- Joins the left pillar's steel tube to the deck of a serving robot.
- Datum: robot's middle on the deck's top; x rearward, y outward to the left, z up.
- Deck: M6 screws into posts at (50, 124), (±50, 198), (-65, 95.6), (-65, 117.6).
- Tube: 50 x 15 mm, leaning 11 degrees rearward, outer face at y = 207.5. Four M6 screws come outward through that face at (x, z) = (-65, 64), (-40, 59), (-46, 162), (-20, 157).
- A cable bushing with a 24 mm head lies at (0, 160). Two M4 screws end at the deck's top at (29, 140) and (29, 190).
- Room: the dish well's underside at z = 16; the pillar's cover at y = 218.
- Load: 35 N sideways, 933 mm above the deck, and 98 N of dishes.
- Yearly need: 2,000.

The sideways push loads this foot hardest. At the lower pair of tube screws it bends the upright leg with 35 N × 872 mm = 30.5 N m. The leg is 134 mm wide there, of which the holes leave 116. At 4 mm thick the stress is about 99 MPa, and S235 yields at 235.

One laser-cut plate with a single bend makes both legs. The lower leg is 152 mm long, spreads over five screws, and has a 30 mm hole round the cable bushing and two small ones over the M4 screws. The upper leg narrows as it rises and follows the tube's lean. It carries self-clinching M6 nuts, which stand only 4 mm proud in the 6.5 mm that the cover leaves. The two screw holes at y = 198 lie so close to the bend that it would distort them, so they are drilled afterwards. The foot is zinc plated.

CAD program (build123d, mm):

```python
"""Pillar foot left. Here z = 0 lies 217 mm below the deck's top and y runs to the right, so the foot lies at negative y."""

import math
from build123d import *

THIN = 2.5  # black covers
FAR = 300  # well past the foot's outer face
RIM_Z = 304
LEAN = 11
PILLAR_X = -140
PILLAR_Y = 190
LEANING = Location((PILLAR_X, 0, 0), (0, LEAN, 0))
PLATE_T = 4
DECK_Z, DECK_T = 212, 5
POST_X = 50
INNER_Y = 124
OUTER_Y = 198
WHEEL_W = 44
TRACK = 330
MOTOR_BOSS = 10
PIVOT_X = -65
BUSH_FLANGE = 1
END_PLAY = 0.4
PIVOT_POST_B = 40
PIVOT_PITCH = 22
ROCKER_T = 5
TUBE_U = 33
TUBE_A = 50
TUBE_B = 15
TUBE_Y = PILLAR_Y + THIN
FOOT_WS, FOOT_PITCH, FOOT_X, FOOT_Y = (290, 390), 26, 76, 85
CLIP_X = -18
CLIP_Y = 68
CROSS_X, CROSS_YS = 18, (140, 190)  # the thin leads cross each tyre under the deck, through a clip at either side of it
HARNESS_HOLES, HARNESS_D = [(0, -160), (0, 160)], 20
DECK_TOP = DECK_Z + DECK_T


def slope(degrees):
    return math.tan(math.radians(degrees))


def leaning(u, y, w):
    """A point of the pillar in the product's frame."""
    return (LEANING * Pos(u, y, w)).position


def corner_centre(plan):
    """The centre of the corner arc that is tangent to the side arc and the end arc."""
    a, b, r, side_r, end_r = plan
    side, end = Vector(0, b - side_r), Vector(a - end_r, 0)
    way, apart = (end - side).normalized(), (end - side).length
    along = ((side_r - r) ** 2 - (end_r - r) ** 2 + apart ** 2) / (2 * apart)
    return side + way * along + Vector(way.Y, -way.X) * math.sqrt((side_r - r) ** 2 - along ** 2)


def plan_face(plan, inset=0):
    """A plan of eight tangent arcs, drawn in by inset."""
    centre = corner_centre(plan)
    a, b, r, side_r, end_r = (size - inset for size in plan)
    p = centre + (centre - Vector(0, b - side_r)).normalized() * r
    q = centre + (centre - Vector(a - end_r, 0)).normalized() * r
    points = [(q.X, -q.Y), (q.X, q.Y), (p.X, p.Y), (-p.X, p.Y), (-q.X, q.Y), (-q.X, -q.Y), (-p.X, -p.Y), (p.X, -p.Y)]
    with BuildSketch() as face:
        with BuildLine():
            for start, end, radius in zip(points, points[1:] + points[:1], (end_r, r, side_r, r) * 2):
                RadiusArc(start, end, -radius)
        make_face()
    return face.sketch


def outline(corners, inset=0):
    """A polygon of (p, q, radius) corners, drawn in by inset."""
    points = [Vector(p, q) for p, q, _ in corners]
    turn = math.copysign(1, sum(a.cross(b).Z for a, b in zip(points, points[1:] + points[:1])))
    moved, radii = [], []
    for k, (_, _, radius) in enumerate(corners):
        ways = [(b - a).normalized() for a, b in ((points[k - 1], points[k]), (points[k], points[(k + 1) % len(points)]))]
        first, second = (Vector(-way.Y, way.X) * turn for way in ways)
        moved.append(points[k] + (first + second) * inset / (1 + first.dot(second)))
        radii.append(radius and radius - math.copysign(1, ways[0].cross(ways[1]).Z * turn) * inset)
    with BuildSketch() as face:
        Polygon(*(moved if turn > 0 else moved[::-1]), align=None)
        for point, radius in zip(moved, radii):
            if radius:
                fillet(face.vertices().sort_by_distance(point)[0], radius)
    return face.sketch


def drafted(shape, start, end, draft=0, inset=0, plane=Plane.XY):
    """A plan or a list of corners, drawn from start to end along the plane's normal and narrowing by the draft on the way."""
    face = plan_face if isinstance(shape, tuple) else outline
    with BuildPart() as body:
        if draft:
            ends = (start, inset), (end, inset + abs(end - start) * slope(draft))
            loft([plane.offset(at) * face(shape, by) for at, by in ends], ruled=True)
        else:
            extrude(plane.offset(start) * face(shape, inset), end - start, dir=plane.z_dir)
    return body.part


def folded(points, t):
    """The section of a sheet t thick, bent at a radius of t, along the corners of its middle line."""
    points = [Vector(point) for point in points]
    ways = [(b - a).normalized() for a, b in zip(points, points[1:])]
    sides = []
    for hand in (1, -1):
        side = []
        for point, before, after in zip(points, ways[:1] + ways, ways + ways[-1:]):
            first, second = Vector(-before.Y, before.X), Vector(-after.Y, after.X)
            corner = point + (first + second) * (hand * t / 2 / (1 + first.dot(second)))
            side.append((corner.X, corner.Y, 0 if before is after else t if before.cross(after).Z * hand > 0 else 2 * t))
        sides += side[::hand]
    return sides


def grid(p, q, at=(0, 0)):
    """Four points, p by q apart."""
    return [(at[0] + i * p / 2, at[1] + j * q / 2) for j in (-1, 1) for i in (-1, 1)]


def facing(point, way):
    """A place at the point whose z axis looks along the way."""
    return Plane(point, z_dir=way).location


CLINCH = {3: (4.2, 6.3, 1.5), 4: (5.4, 7.9, 2), 5: (6.4, 8.7, 2), 6: (8.7, 11, 4)}  # self-clinching nuts: hole, body, height
OUTER_POSTS = grid(2 * POST_X, 2 * OUTER_Y)
DECK_POSTS = [(POST_X, -INNER_Y), (POST_X, INNER_Y)] + OUTER_POSTS
CLIP_HX = 11  # from a P-clip's cable to its screw
CLIP_POINTS = [(CLIP_X, side * CLIP_Y) for side in (-1, 1)] + [(CROSS_X, side * y) for side in (-1, 1) for y in CROSS_YS]
CLIP_SCREWS = [(x + CLIP_HX, y) for x, y in CLIP_POINTS]
FOOT_SCREWS = [(TUBE_U + side * FOOT_PITCH / 2, w) for w in FOOT_WS for side in (-1, 1)]
FOOT_FACE = TUBE_Y + TUBE_B
MOTOR_FACE = TRACK / 2 - WHEEL_W / 2 - MOTOR_BOSS
ROCKER_GAP = PIVOT_POST_B + 2 * (BUSH_FLANGE + END_PLAY)  # between its cheeks
PIVOT_Y = MOTOR_FACE - ROCKER_T - ROCKER_GAP / 2
PIVOT_SCREWS = [(PIVOT_X, side * PIVOT_Y + k * PIVOT_PITCH / 2) for side in (-1, 1) for k in (-1, 1)]


def drilled(points, d, depth=12):
    """Round holes about the plane z = 0, or about the places given."""
    with BuildPart() as holes:
        with Locations(*points):
            Cylinder(d / 2, depth)
    return holes.part


def make_pillar_foot_right():
    with BuildPart() as foot:
        middle = FOOT_FACE + PLATE_T / 2
        add(drafted(folded([(FOOT_Y, DECK_TOP + PLATE_T / 2), (middle, DECK_TOP + PLATE_T / 2), (middle, 420)], PLATE_T), -FOOT_X, FOOT_X, plane=Plane.YZ))
        tops = [leaning(TUBE_U + side * TUBE_A / 2, 0, FOOT_WS[1] + 14) for side in (1, -1)]
        add(drafted([(-FOOT_X, DECK_Z, 0), (FOOT_X, DECK_Z, 0), (FOOT_X, DECK_TOP + 30, 10), *[(p.X, p.Z, 5) for p in tops], (-FOOT_X, RIM_Z - 14, 0)],
                    -FAR, 0, plane=Plane.XZ), mode=Mode.INTERSECT)
        add(drilled([(x, y, DECK_TOP) for x, y in DECK_POSTS + PIVOT_SCREWS], 6.6), mode=Mode.SUBTRACT)
        add(drilled([(*HARNESS_HOLES[1], DECK_TOP)], HARNESS_D + 10), mode=Mode.SUBTRACT)
        add(drilled([(x, y, DECK_TOP) for x, y in CLIP_SCREWS], 5), mode=Mode.SUBTRACT)  # over the tips of the clips' screws
        add(drilled([facing(leaning(u, middle, w), (0, 1, 0)) for u, w in FOOT_SCREWS], CLINCH[6][0]), mode=Mode.SUBTRACT)
    return foot.part


result = mirror(make_pillar_foot_right(), Plane.XZ)
```
